Under each foot of a heavy machine base, something must spread the load of an M16 levelling screw, up to 12 kN, onto a concrete floor. Measured from the beam's outer face (y = 0) and the foot's middle (x = 0), the screw presses down at x = −20, y = 40 mm, and a 16 mm anchor rod, bonded with mortar after levelling, rises at x = 22, y = 60. The foot's underside is 24 mm above the floor and the beam's only 10 mm; 400 are needed a year.

A screw end of about 14 mm would press on bare concrete with 12,000 / 154 = 78 MPa and crush it. A plate of 106 × 76 mm brings the average down to about 1.5 MPa. The screw stands 20 and 13 mm off the plate's centre, so the corner nearest to it presses hardest, with about 3.6 times the average or 5.4 MPa, and the far corner carries nothing. That is still under half of the 20 / 1.5 = 13 MPa that C20/25 concrete may carry.

It is laser-cut from 20 mm S235. That leaves 4 mm under the foot for levelling, and the plate is stiff enough to spread a load that isn't at its centre. Because it is thicker than the 10 mm gap under the beam, it starts 15 mm outside the beam's face.

The anchor passes through an 18 mm hole. The 1 mm all round lets the mortar fill the gap, so the rod takes side loads without play. The hole has 22 mm of steel to both nearest edges. Corners are rounded to 6 mm, and the plate is painted. The top stays plain, so the screw can bear without a machined seat.

The part in build123d (millimetres):

```python
"""Floor pad."""

from types import SimpleNamespace as Sizes
from build123d import *

CLEAR = {3: 3.4, 4: 4.5, 5: 5.5, 6: 6.6, 8: 9, 10: 11, 12: 13.5, 16: 18}
LUG = Sizes(l=130, w=90, t=16, z=24, count=5, pitch=1650, screw=(-20, 40), anchor=(22, 60))
FLOOR_PAD = Sizes(l=106, w=76, t=20, y=53)

with BuildPart() as plate:
    with BuildSketch():
        with Locations((0, FLOOR_PAD.y)):
            RectangleRounded(FLOOR_PAD.l, FLOOR_PAD.w, 6)
        with Locations(LUG.anchor):
            Circle(CLEAR[16] / 2, mode=Mode.SUBTRACT)  # the floor anchor passes through
    extrude(amount=FLOOR_PAD.t)

result = plate.part
```
